- Function: a fingertip turns this wheel to bring the next digit of a date stamp into place. The wheel drives an endless type band.
- Two are used in each stamp, face to face on one axle: 400,000 a year.
- Axle: 3.6 mm steel with 0.3 mm chamfers at its ends, pushed in after the wheels, which may be 0.8 mm off line.
- Band: 3.25 mm wide; twelve stiff pads at 6.3 mm pitch when stretched, with hinges between them and a smooth cloth lining inside. It is 2.3 mm thick over the type, whose characters are 4 mm high. It pulls with 4.2 N and must not slip.
- Between the two wheels: a loose disc 0.8 mm thick with a 6.4 mm bore, which the wheels must centre.
- Datum, the outer face: the wheels meet 4.95 mm from it. A leg or the next wheel rubs on this face.
- Turning force about 4 N at the rim. The finger should stay off the inked type.
- Room: 28 mm across.

The wheel needs a rim for the finger, a drum that fits the pads and a hub that runs freely. All three come in one acetal injection moulding, which slides well on steel.

Eight flats of 6.3 mm make a drum 15.2 mm across, one pad to a flat, so each step is 45 degrees. Twelve flats would measure 23.5 mm, or 28.1 mm with the type, and leave no room for a rim. Serrations 0.2 mm deep grip the lining.

The disc is 24.5 mm across and 1 mm thick, with 42 ridges. Its rim stands about 2.1 mm above the type. The drum is 3.5 mm wide, which gives the band 0.25 mm of play.

The drum is cored out to a 1.2 mm wall, with four spokes and a 6.2 mm hub. The hub stands 0.45 mm proud, so two hubs meet inside the loose disc and centre it. The bore is 3.8 mm at its waist, and 0.6 mm countersinks lead the axle in.

The part in FreeCAD (millimetres):

```python
"""Day wheel."""

import FreeCAD as App
import Part
from FreeCAD import Vector
from math import cos, radians, sin, tan

BORE = 3.8
DISC_D, DISC_T, RIDGE_H = 24.5, 1, 0.3
COARSE_RIDGES = 42
DRUM_AF = 15.2
DAY_W = 3.5
FLATS, SERRATIONS, SERRATION_H = 8, 8, 0.2  # each flat of the drum takes one pad, and its serrations grip the lining
STEP_ANGLE = 360 / FLATS  # of a wheel, from pad to pad
WHEEL_WALL, WHEEL_DRAFT, SPOKES, SPOKE_T, ROOT_R = 1.2, 0.5, 4, 1, 0.4
HUB_D, LEAD_IN = BORE + 2 * WHEEL_WALL, 0.6
SPACER_T = 0.8
HUB_H = 0.1  # the two hubs together stand this much taller than the spacer is thick, so that only hubs rub
DAY_HUB_H = (SPACER_T + HUB_H) / 2  # the two day hubs meet inside the spacer and centre it


def heading(angle):
    return Vector(cos(radians(angle)), sin(radians(angle)), 0)


def ridged(radius, height, count):
    """A circle with rounded ridges all round."""
    arcs = [
        Part.Arc(
            heading((k - 0.5) * 360 / count) * radius,
            heading(k * 360 / count) * (radius + height),
            heading((k + 0.5) * 360 / count) * radius,
        ).toShape()
        for k in range(count)
    ]
    return Part.Face(Part.Wire(arcs))


def serrated_drum():
    """The drum's outline: flats with fine V grooves, and a crest at each corner."""
    flat_l = DRUM_AF * tan(radians(STEP_ANGLE / 2))
    side = [(DRUM_AF / 2 - k % 2 * SERRATION_H, flat_l * (k / SERRATIONS - 1) / 2) for k in range(2 * SERRATIONS)]
    return [
        heading(k * STEP_ANGLE) * x + heading(k * STEP_ANGLE + 90) * y
        for k in range(FLATS)
        for x, y in side
    ]


def inset(points, distance):
    """The points of an outline after each of its sides has moved inward."""
    moved = []
    for before, point, after in zip(points[-1:] + points[:-1], points, points[1:] + points[:1]):
        n1 = Vector(0, 0, 1).cross((point - before).normalize())
        n2 = Vector(0, 0, 1).cross((after - point).normalize())
        moved.append(point + (n1 + n2) * (distance / (1 + n1.dot(n2))))
    return moved


def outline_at(points, z):
    """A closed outline at height z."""
    return Part.makePolygon([p + Vector(0, 0, z) for p in points + points[:1]])


def waist(drum_w):
    """Height of the narrowest place in a wheel's bore."""
    return (DISC_T + drum_w) / 2


drum_w = DAY_W
ridges = COARSE_RIDGES
hub_h = DAY_HUB_H

drum_end = DISC_T + drum_w
draft = drum_w * tan(radians(WHEEL_DRAFT))  # sideways, over the width of the drum
disc = ridged(DISC_D / 2 - RIDGE_H, RIDGE_H, ridges).extrude(Vector(0, 0, DISC_T))
drum_points = serrated_drum()
drum = Part.makeLoft(
    [outline_at(drum_points, DISC_T), outline_at(inset(drum_points, draft), drum_end)],
    True,  # solid
    True,  # ruled
)

# The drum is cored out between hub, spokes and rim
floor = Vector(0, 0, DISC_T)
rim_r = DRUM_AF / 2 - WHEEL_WALL
ring = Part.makeCone(rim_r - draft, rim_r, drum_w, floor).cut(
    Part.makeCone(HUB_D / 2 + draft, HUB_D / 2, drum_w, floor)
)
spoke_section = Part.makePolygon([
    Vector(0, -SPOKE_T / 2 - draft, DISC_T),
    Vector(0, SPOKE_T / 2 + draft, DISC_T),
    Vector(0, SPOKE_T / 2, drum_end),
    Vector(0, -SPOKE_T / 2, drum_end),
    Vector(0, -SPOKE_T / 2 - draft, DISC_T),
])
spoke = Part.Face(spoke_section).extrude(Vector(DRUM_AF / 2, 0, 0))
for k in range(SPOKES):
    ring = ring.cut(spoke.rotated(Vector(0, 0, 0), Vector(0, 0, 1), k * 360 / SPOKES))
pockets = [
    pocket.makeFillet(ROOT_R, [e for e in pocket.Edges if e.CenterOfMass.z < drum_end - 0.01])
    for pocket in ring.Solids
]
hub = Part.makeCylinder(HUB_D / 2, hub_h, Vector(0, 0, drum_end))

wheel = disc.fuse(drum)
for pocket in pockets:
    wheel = wheel.cut(pocket)
wheel = wheel.fuse(hub)

# The bore opens from its waist toward both ends, where countersinks lead the axle in
up, down = Vector(0, 0, 1), Vector(0, 0, -1)
middle = Vector(0, 0, waist(drum_w))
for direction in (up, down):
    wheel = wheel.cut(Part.makeCone(BORE / 2, BORE / 2 + draft, drum_w, middle, direction))
for end, direction in ((Vector(0, 0, 0), up), (Vector(0, 0, drum_end + hub_h), down)):
    wheel = wheel.cut(Part.makeCone(BORE / 2 + LEAD_IN, BORE / 2, LEAD_IN, end, direction))

result = wheel
Part.show(result)
```
